- Holds three cables down where they leave a positioner's housing, so that a tug by hand doesn't reach the plugs.
- Datum: the channel's centre line (y = 0) and its flat floor (z = 0).
- Cables lie side by side on the floor: 9.5 mm at y = −12, 4.5 mm at y = −25.5, 6 mm at y = +12. All have soft jackets.
- The floor has one M4 thread, 9 mm deep, at y = 1. The stock screw is M4 × 20.
- The channel is 62 mm wide. Along the cables, the floor is 14 mm long.
- Indoors, clean and dry.
- 100 a year.

One screw has to press on three cables of different size, so each gets a bed of its own depth. Every bed is as wide as its cable and 0.5 mm lower than its diameter. When the saddle meets the floor, all three are squeezed by the same 0.5 mm, however hard the screw is turned.

The block is 60 mm long, which leaves 1 mm at each side of the channel. The channel's sides don't stop it turning on its single screw: its farthest corner swings at √(31² + 4.5²) = 31.3 mm from the screw, and the side there is 32 mm away. The cables in their beds line it up, and the tightened screw then holds it on the floor. It is 9 mm wide along the cables. The 13 mm height leaves 4 mm over the largest bed and puts 20 − 13 = 7 mm of screw into the thread.

The 4.5 mm hole stands between the two larger beds, with about 6 mm of metal to each.

It is milled from 6061 aluminium. The beds run straight through with round tops, so they can be cut from one side. Tumbling takes off the edges that would cut a jacket.

CAD program (CadQuery, mm):

```python
"""Cable saddle."""

import cadquery as cq

gland_y = 12
saddle_len = 60
saddle_w = 9
saddle_h = 13
saddle_screw_y = 1
saddle_hole = 4.5
data_d = 9.5
power_d = 6
leads_d = 4.5
squeeze = 0.5
lead_y = -25.5
saddle_beds = [(-gland_y, data_d), (lead_y, leads_d), (gland_y, power_d)]

saddle = cq.Workplane("XY").box(
    saddle_w, saddle_len, saddle_h, centered=(True, True, False)
)
for y, d in saddle_beds:
    bed = (
        cq.Workplane("YZ")
        .center(y, 0)
        .slot2D(2 * (d - squeeze), d, 90)
        .extrude(saddle_w, both=True)
    )
    saddle = saddle.cut(bed)

saddle = (
    saddle.faces(">Z")
    .workplane(origin=(0, saddle_screw_y, 0))
    .hole(saddle_hole)
)

result = saddle
```
